Please design the fitting that joins a carbon fibre tube to the aluminium socket of a ball joint. All distances run along the rod from the ball's centre. The socket ends at 76 mm with an M12 thread, 19 mm deep, and an M12 locknut, 10.8 mm high, is tightened against it. The tube is 14 mm outside and 8 mm inside, and starts at 107 mm. Each rod has such a joint at both ends, and its balls must be 700 mm apart, although tubes are cut only to about half a millimetre. The rod carries up to 3.4 kN in push and pull, and is washed with hot-water jets. Twelve a robot, 3,000 a year.

Bare aluminium against carbon fibre corrodes when wet, so I use stainless. 303 turns easily and is strong enough here.

The tube is bonded into a sleeve rather than over a plug. Outside the tube, 28 mm of overlap gives π × 14 × 28 = 1,230 mm² and 2.8 MPa in the adhesive. A plug of that length in the 8 mm bore would see 4.8 MPa. The sleeve's bore is 14.2 mm, for a 0.1 mm glue line, and 0.5 mm deeper than the tube needs. The tube therefore floats, and a jig sets the 700 mm whatever its cut length.

The sleeve is 16.5 mm outside. Its 1.15 mm wall is the weakest section, at 61 MPa. The M12 thread enters the socket by 16 mm and leaves room for the locknut before a 9.4 mm relief. Two flats, 14 mm apart, sit where the part is still solid, so a spanner can't crush the sleeve.

CAD program (CadQuery, mm):

```python
"""Rod end."""

import cadquery as cq

STUD_THREAD = 12
END_FROM, END_NECK, SLEEVE_FROM, SLEEVE_TO, SLEEVE_D, TUBE_FROM, END_FLATS = 60, 91, 96, 135, 16.5, 107, 14
TUBE_D = 14
JIG_ROOM = 0.5

END_RELIEF_R, END_FLATS_Z = 4.7, (SLEEVE_FROM, SLEEVE_FROM + 9)

stud = (
    cq.Workplane("XY", origin=(0, 0, END_FROM))
    .circle(STUD_THREAD / 2)
    .extrude(END_NECK - END_FROM)
    .faces("<Z")
    .edges()
    .chamfer(1.3)
)
neck = cq.Workplane("XY", origin=(0, 0, END_NECK)).circle(END_RELIEF_R).extrude(SLEEVE_FROM - END_NECK)

sleeve = (
    cq.Workplane("XY", origin=(0, 0, SLEEVE_FROM))
    .circle(SLEEVE_D / 2)
    .extrude(SLEEVE_TO - SLEEVE_FROM)
    .faces("<Z")
    .edges()
    .chamfer(1.5)
    .faces(">Z")
    .edges()
    .chamfer(0.4)
    .cut(
        cq.Workplane("XY", origin=(0, 0, TUBE_FROM - JIG_ROOM))
        .circle(TUBE_D / 2 + 0.1)
        .extrude(SLEEVE_TO - TUBE_FROM + JIG_ROOM)
    )
    .faces(">Z")
    .edges(cq.selectors.RadiusNthSelector(0))
    .chamfer(0.3)
)

flats = (
    cq.Workplane("XY", origin=(0, 0, END_FLATS_Z[0]))
    .pushPoints([(side * (END_FLATS / 2 + 2), 0) for side in (1, -1)])
    .box(4, 20, END_FLATS_Z[1] - END_FLATS_Z[0], centered=(True, True, False))
)

result = sleeve.cut(flats).union(neck).union(stud)
```
